- Houses the hand-worked return valve of a 380 bar tool. Opened, it lets oil from the cylinder back to the reservoir.
- Datum: the centre of the pressure room, 7.8 mm wide, in the cylinder's upright flat. In it a spring pushes a 6 mm ball outward with 8.5 N. The ball must shut the valve, and lifting it may take 315 N.
- Return port in the flat: 5 mm, 15 mm below. M5 threads: ±11 mm lengthwise, ±19 mm in height.
- Stem: upright, 14 mm out, 10 mm across, from -3.5 mm up; 12 mm collar from 14 to 25 mm. Its cam drives a level 7 mm tappet toward the ball.
- From outside: an M4 stop screw at 19.5 mm height, and an M8 × 1 bleed plug at datum height.
- Lever spring: its 1.6 mm leg stands in the top, 7.1 mm out and 5.1 mm forward.
- O-rings for the ports: 8 × 1.5 and 7 × 1.5 mm.
- 3,000 a year.

Cylinder pressure itself should keep this valve shut. So the ball seats on the block's mounting face, at the rim of a 3.2 mm hole. Lifting it takes 38 × 8.04 = 306 N, plus 8.5 N of spring.

The block is 28 × 34 × 50 mm, milled from flat C45. Two crossing bores do most of the work:

- **Upright bore:** 10 mm for the stem, then 7 mm on down to the return port. The oil drains through the same hole.
- **Level bore:** reamed to 7 mm for the tappet. It is cut from the outer face, where the bleed plug closes it.

Each port has a ring groove 1.15 mm deep, which squeezes the 1.5 mm O-rings. The pressure groove is 11.6 mm across, so oil pushes the block off with 38 × 106 = 4.0 kN. Four M5 screws share that, about 1 kN each. Their heads are sunk 5.2 mm.

The part in build123d (millimetres):

```python
"""Valve block. Origin on the stem's axis, level with the pressure port."""

import math
from build123d import *

PX = (1, 0, 0)
NX = (-1, 0, 0)
NZ = (0, 0, -1)
GALLERY_R = 35.5
GALLERY_ANGLE = 245
FINE_THREAD = (8, 1)
BLOCK_T = 28
BLOCK_L = 34
BLOCK_H = 50
STEM_D = 10
STEM_FOOT = -3.5
BLOCK_SCREWS, BLOCK_THREAD, BLOCK_SINK = [(y, z) for y in (-11, 11) for z in (-19, 19)], (5, 8.5), (9, 5.2)
SEAT_D, RETURN_D, DRAIN_D, PORT_GROOVE = 3.2, 5, 7, (2, 1.15)  # the poppet's seat and the way to the gallery
PRESSURE_RING, RETURN_RING = (8, 1.5), (7, 1.5)
TAPPET_D = 7
TAPPET_ROOM = 11.5
STEM_STOP_Z = 19.5
STEM_COLLAR_D = 12
STEM_COLLAR_Z = 14
LEVER_ANGLE = -121
COIL_D = 14
COIL_WIRE = 1.6
COIL_EXTRA = 150
COIL_LEG = 5
FOOT_L = 2.5


def polar(r, angle, y):
    """The point r from the axis, at an angle from the top toward +x."""
    return Vector(r * math.sin(math.radians(angle)), y, r * math.cos(math.radians(angle)))


def outline(corners, plane=Plane.XY):
    """The face within corners (u, v) or (u, v, radius)."""
    points, ends, arcs = [Vector(c[0], c[1]) for c in corners], [], []
    for k, (corner, p) in enumerate(zip(corners, points)):
        radius = corner[2] if len(corner) > 2 else 0
        back, on = (points[k - 1] - p).normalized(), (points[(k + 1) % len(points)] - p).normalized()
        half = math.acos(max(-1, min(1, back.dot(on)))) / 2
        ends.append((p + back * (radius / math.tan(half)), p + on * (radius / math.tan(half))))
        arcs.append([Edge.make_three_point_arc(ends[k][0], p + (back + on).normalized() * (radius / math.sin(half) - radius), ends[k][1])] if radius else [])
    edges = [e for k in range(len(points)) for e in (*arcs[k], Edge.make_line(ends[k][1], ends[(k + 1) % len(points)][0]))]
    face = Face(Wire(edges))
    return plane * (face if face.normal_at().Z > 0 else -face)


def turn_z(profile, mode=Mode.ADD):
    """Revolves a half section (r, z) about z."""
    revolve(outline(profile, Plane.XZ), Axis.Z, mode=mode)


def to_axis(profile, bore_d=0):
    """The half section between a turned profile and the axis, or a plain bore."""
    return [(bore_d / 2, profile[0][1]), *profile, (bore_d / 2, profile[-1][1])]


def boss(at, along, d, length, draft=0, mode=Mode.ADD):
    """A round boss from a point; with draft it narrows on its way."""
    plane = Plane(Vector(at), z_dir=along)
    tip = d / 2 - length * math.tan(math.radians(draft))
    add(Solid.make_cone(d / 2, tip, length, plane) if draft else Solid.make_cylinder(d / 2, length, plane), mode=mode)


def bore(at, along, d, depth, draft=0):
    """A hole with a flat floor."""
    boss(at, along, d, depth, draft, Mode.SUBTRACT)


def drill(at, along, d, depth, mode=Mode.SUBTRACT):
    """A hole that ends in a 118 degree point."""
    section = outline([(0, 0), (d / 2, 0), (d / 2, depth), (0, depth + 0.3 * d)], Plane.XZ)
    add(Plane(Vector(at), z_dir=along) * Solid.revolve(section, 360, Axis.Z), mode=mode)


GALLERY = polar(GALLERY_R, GALLERY_ANGLE, 0)
PORTS = [(0, SEAT_D, PRESSURE_RING[0]), (GALLERY.Z, RETURN_D, RETURN_RING[0])]  # of the valve block: z, bore, O-ring
COIL_FOOT = tuple(Vector(COIL_D / 2, -COIL_LEG).rotate(Axis.Z, LEVER_ANGLE - 90 - COIL_EXTRA))[:2]

face, top = BLOCK_T / 2, BLOCK_H / 2
with BuildPart() as block:
    Box(BLOCK_T, BLOCK_L, BLOCK_H)
    drill((0, 0, top), NZ, DRAIN_D, top - GALLERY.Z + 2)
    drill((0, 0, top), NZ, STEM_D, top - STEM_FOOT + 1.5)
    turn_z(to_axis([(STEM_D / 2, STEM_COLLAR_Z - 2.7), (STEM_COLLAR_D / 2, STEM_COLLAR_Z - 1), (STEM_COLLAR_D / 2, top)]), Mode.SUBTRACT)
    for z, d, ring in PORTS:
        bore((face, 0, z), NX, d, face)
        with BuildSketch(Plane((face, 0, z), z_dir=NX)):
            Circle(ring / 2 + PORT_GROOVE[0] - 0.2)
            Circle(ring / 2 - 0.2, mode=Mode.SUBTRACT)
        extrude(amount=PORT_GROOVE[1], mode=Mode.SUBTRACT)
    for y, z in BLOCK_SCREWS:
        bore((-face, y, z), PX, BLOCK_THREAD[0] + 0.5, BLOCK_T)
        bore((-face, y, z), PX, *BLOCK_SINK)
    drill((-face, 0, 0), PX, TAPPET_D, face + TAPPET_ROOM)
    bore((-face, 0, 0), PX, FINE_THREAD[0], face - 3)
    bore((-face, 0, STEM_STOP_Z), PX, 4, face)
    drill((*COIL_FOOT, top), NZ, COIL_WIRE + 0.4, FOOT_L + 1)

result = block.part
```
